A steel crossbar spans the inside of a thin drum and carries a hand drive. Design the piece at each end that joins it to the wall.

Heights are from the wall bolts' centre line. The wall is 0.6 mm sheet, 174.4 mm inside radius. Two M6 bolts come through it, 3.6° either side of the bar's middle, with lock nuts inside. The bar is 6 mm thick and 24 mm wide; it lies from 30 to 24 mm below the bolts and is welded to your part, its end cut to suit. A shaft hole in the wall begins 15 mm above the bolts. Combs are lifted past 46 mm either side of the middle.

At a hard push on the crank, one end carries 75 N vertically and the bar is twisted with 5.4 Nm. The drum is washed hot, and the bar comes out each time. Two per drum makes 6,000 a year.

The thin wall is the weak partner here, so the plate has to spread the load over it. I cut it by laser from 3 mm stainless 304, which welds to the bar and needs no cutting tool, and press it to the wall's inside radius between two curved blocks. At 40 mm it is too short for rolls, which would leave its ends flat. A flat plate this wide would stand 1.1 mm off the wall in the middle, and the bolts would pull the sheet in to meet it.

It is 40 mm wide and 44 mm high, from 35 mm below the bolts to 9 mm above. That leaves 5 mm under the bar for the weld and stays clear of the shaft's hole. The two 6.6 mm holes are 22 mm apart. If one end took the whole twist, each bolt would see 5.4 Nm / 0.022 m = 245 N from it. Half of the 75 N brings the worse one to 283 N, which is little for an M6. The corners are rounded to 4 mm for the hands that wash the drum.

CAD program (OpenSCAD, mm):

```openscad
// End plate. About the drum's axis, at the height of the wall bolts.

$fn = 96;
DRUM_FN = 720;

DRUM_R = 175;
WALL = 0.6;
BOLT_Z = 648;
BOLT_HOLE = 6.6;
BOLT_SPREAD = 3.6;
INSIDE_R = DRUM_R - WALL;
END_T = 3;
END_W = 40;
END_LOW = 613;
END_TOP = 657;
END_CORNER = 4;
END_R = INSIDE_R - END_T;

module ring() {
    linear_extrude(DRUM_R, center = true)
        difference() {
            circle(INSIDE_R, $fn = DRUM_FN);
            circle(END_R, $fn = DRUM_FN);
        }
}

module plate() {
    intersection() {
        rotate([90, 0, 0])
            linear_extrude(DRUM_R)
                translate([0, (END_TOP + END_LOW) / 2 - BOLT_Z])
                    offset(r = END_CORNER)
                        square([END_W - 2 * END_CORNER, END_TOP - END_LOW - 2 * END_CORNER], center = true);
        ring();
    }
}

module bolt() {
    rotate([90, 0, 0])
        cylinder(h = DRUM_R, d = BOLT_HOLE);
}

difference() {
    plate();
    for (side = [-1, 1])
        rotate([0, 0, side * BOLT_SPREAD])
            bolt();
}
```
